A motor's drive has to turn through 90° here, at the first reduction of a small rover's gearbox. Heights in mm from the gear's back face, along its shaft.

- Driver: 8-tooth pinion, module 0.5, 20°, tip radius 2.65 and root radius 1.65. Its axis crosses the shaft at right angles at height 4.55. It covers radii 7 to 11.5.
- Reduction 4.75.
- Driven: a 42-tooth wheel, module 0.5, profile shift -0.3, at 13.5 centres, between heights 3.55 and 5.75. It turns 3.5 times slower than this gear.
- Fixed steel shaft, 3 diameter, greased. A rib backs the gear at height 0. The other stop is at 13.07.
- A boss on the next shaft limits the radius to 10.8 below height 3.4.
- About 2,600 rpm; 17 mN·m at stall. The gear must stay square on its shaft.
- 4,000 a year, from a tool that opens along the shaft.

The reduction calls for 38 crown teeth, and the next stage for a 12-tooth pinion. I mould both as one piece in acetal, which runs well on greased steel.

A crown tooth changes shape with radius, so I keep the face short, from radius 9.1 to 10.5, and shape each end for the pinion rolling there. The force at stall is 3.5 / 2.06 = 1.7 N, little for a 1.4 mm face. The teeth work 0.9 mm deep and end at height 2.8, below the driven wheel. The disc behind them is 1.8 mm thick with a radius of 10.6, which clears the boss.

The 12-tooth pinion has a profile shift of +0.3. That avoids undercut and pairs with the wheel's -0.3 at 13.5 mm centres.

Above the pinion a sleeve extends the gear to 12.8 mm. With a 3.1 mm bore, this length keeps the crown square and also sets the end play. The bore widens slightly in the sleeve for draft.

The part in FreeCAD (millimetres):

```python
"""Crown gear."""

import FreeCAD as App
import Part
from FreeCAD import Vector
from math import acos, cos, pi, radians, sin, tan

DRAFT = 0.6
ROUND_DRAFT = 1
MODULE, PRESSURE_ANGLE, BACKLASH = 0.5, 20, 0.1
MOTOR_TEETH = 8
CROWN_TEETH = 38
PINION_TEETH = 12
MOTOR_SHIFT, MOTOR_TIP_R, MOTOR_ROOT_R = 0.45, 2.65, 1.65
SPUR_SHIFT = 0.3
TIP_CLEARANCE = 0.1
CROWN_BORE = 3.1
CROWN_INNER_R, CROWN_OUTER_R, CROWN_DISC = 9.1, 10.5, 1.8
CROWN_L = 6.5
SLEEVE_D, SLEEVE_L = 4.8, 6.3  # it sets the gear's end play and keeps it square on its shaft
CROWN_RATIO = CROWN_TEETH / MOTOR_TEETH


def polar(radius, angle):
    return Vector(radius * cos(angle), radius * sin(angle), 0)


def mirrored(points):
    """Completes the half of an outline at +x."""
    return [*points, *((-x, y) for x, y in reversed(points))]


def bore_through(d, length, lead_in):
    """Half the section of a bore up z, with a lead-in at both ends."""
    r = d / 2
    return [(0, 0), (r + lead_in, 0), (r, lead_in), (r, length - lead_in), (r + lead_in, length), (0, length)]


def peg(d, z_from, z_to):
    """A drafted round boss; it narrows toward z_to."""
    length = z_to - z_from
    return Part.makeCone(d / 2, d / 2 - length * tan(radians(ROUND_DRAFT)), length, Vector(0, 0, z_from))


def half_tooth(teeth, shift, radius):
    """Half the angle that an involute tooth fills at this radius."""
    alpha = radians(PRESSURE_ANGLE)
    pitch_r = MODULE * teeth / 2
    here = acos(min(pitch_r * cos(alpha) / radius, 1))
    thickness = MODULE * (pi / 2 + 2 * shift * tan(alpha)) - BACKLASH / 2
    return thickness / (2 * pitch_r) + tan(alpha) - alpha - tan(here) + here


def spur_outline(teeth, shift):
    pitch_r = MODULE * teeth / 2
    tip = pitch_r + MODULE * (1 + shift)
    root = pitch_r - MODULE * (1.25 - shift)
    base = pitch_r * cos(radians(PRESSURE_ANGLE))
    pitch_angle = 2 * pi / teeth

    def flank(i, r, hand):
        return polar(r, i * pitch_angle + hand * half_tooth(teeth, shift, r))

    edges = []
    for i in range(teeth):
        right = [flank(i, r, -1) for r in (root, base, (base + tip) / 2, tip)]
        left = [flank(i, r, 1) for r in (root, base, (base + tip) / 2, tip)]
        next_root = flank((i + 1) % teeth, root, -1)
        edges += [
            Part.makeLine(right[0], right[1]),
            Part.Arc(right[1], right[2], right[3]).toShape(),
            Part.makeLine(right[3], left[3]),
            Part.Arc(left[3], left[2], left[1]).toShape(),
            Part.makeLine(left[1], left[0]),
            Part.Arc(left[0], polar(root, (i + 0.5) * pitch_angle), next_root).toShape(),
        ]
    return Part.Face(Part.Wire(edges))


def crown_tooth_section(radius):
    """At each radius a crown tooth is the rack tooth that rolls on the motor's pinion there."""
    rolling_r = radius / CROWN_RATIO
    lean = tan(acos(MODULE * MOTOR_TEETH / 2 * cos(radians(PRESSURE_ANGLE)) / rolling_r))
    half = pi * radius / CROWN_TEETH - rolling_r * half_tooth(MOTOR_TEETH, MOTOR_SHIFT, rolling_r) - BACKLASH / 2
    root, tip = MOTOR_TIP_R + TIP_CLEARANCE, MOTOR_ROOT_R + TIP_CLEARANCE  # from the motor's axis
    return mirrored([(half + lean * (r - rolling_r), CROWN_DISC + root - r) for r in (root, tip)])


disc = Part.makeCylinder(CROWN_OUTER_R + 0.1, CROWN_DISC)

sections = []
for radius in (CROWN_INNER_R, CROWN_OUTER_R):
    points = [Vector(radius, y, z) for y, z in crown_tooth_section(radius)]
    sections.append(Part.makePolygon(points + points[:1]))
tooth = Part.makeLoft(sections, True, True)
teeth = [
    tooth.rotated(Vector(0, 0, 0), Vector(0, 0, 1), (i + 0.5) * 360 / CROWN_TEETH)
    for i in range(CROWN_TEETH)
]

spur = spur_outline(PINION_TEETH, SPUR_SHIFT).extrude(Vector(0, 0, CROWN_L))
sleeve = peg(SLEEVE_D, CROWN_L, CROWN_L + SLEEVE_L)
gear = disc.multiFuse(teeth + [spur, sleeve]).removeSplitter()

points = [Vector(x, 0, z) for x, z in bore_through(CROWN_BORE, CROWN_L + SLEEVE_L, 0.2)]
profile = Part.Face(Part.makePolygon(points + points[:1]))
gear = gear.cut(profile.revolve(Vector(0, 0, 0), Vector(0, 0, 1), 360))

# the bore has draft in the sleeve
gear = gear.cut(Part.makeCone(
    CROWN_BORE / 2, CROWN_BORE / 2 + SLEEVE_L * tan(radians(DRAFT)), SLEEVE_L, Vector(0, 0, CROWN_L)
))

result = gear.removeSplitter()
Part.show(result)
```
